- Stands between a flat bracket and the clamp of a camera pole, on a small car's mast.
- Datum: midway between its two screws, on the bracket's top face; x across, y rearward, z up, in mm.
- Screws: 2.9 diameter, at x ±4.5, from below through bracket and pedestal into the clamp.
- Clamp: underside at z 13, 16 wide, from y -30 to 5. The pole stands at y -22.
- Bracket: a cross arm supports the part from y -18 to -8, a tail 19 wide from there to y 5.
- Screw heads, 5.7 diameter, stand on the bracket at x ±15, y -13.
- Load: 0.2 kg of camera, 100 above the bracket, at 5 g forward; with its overhang, 1.1 N m.
- 80 a year.

The camera tries to tip the stack forward over the pedestal's front edge, while both screws sit near the back. The further forward that edge lies, the less they pull.

I make it a round block of 25 mm, centred 6 mm ahead of the screws. Its front edge reaches y -18.5, the front of the bracket's arm. The screws then pull with 1.1/0.018 = 61 N, about 31 N each, which thread-forming screws in nylon hold easily. A much wider block would strike the neighbouring screw heads, now 1.2 mm away.

It is solid PA12, 13 mm high, since a hollow one would save only a few grams. The holes are 3.4 mm, so the screws grip only in the clamp and draw the whole stack together. The top edge is rounded by 2 mm.

The part in OpenSCAD (millimetres):

```openscad
// Pedestal. The origin lies on the block's axis, 6 ahead of the brief's datum and 190 below it.

$fn = 96;
eps = 0.01;

CLEAR = 3.4;
MAST_Z = 187;
SHEET_T = 3;
PEDESTAL_Y = -41;
PEDESTAL_D = 25;
PEDESTAL_TOP = 203;
PEDESTAL_SCREWS = [for (side = [-1, 1]) [side * 4.5, -35]];
PEDESTAL_FILLET = 2;

foot = MAST_Z + SHEET_T;

// A cylinder standing on z = 0, its top edge rounded.
module rounded_rod(d, h, radius) {
    rotate_extrude()
        hull() {
            square([d / 2, h - radius]);
            square([d / 2 - radius, h]);
            translate([d / 2 - radius, h - radius])
                circle(r = radius);
        }
}

module pedestal() {
    height = PEDESTAL_TOP - foot;
    translate([0, 0, foot])
        difference() {
            rounded_rod(PEDESTAL_D, height, PEDESTAL_FILLET);
            for (p = PEDESTAL_SCREWS)
                translate([p[0], p[1] - PEDESTAL_Y, -eps])
                    cylinder(d = CLEAR, h = height + 2 * eps);
        }
}

pedestal();
```
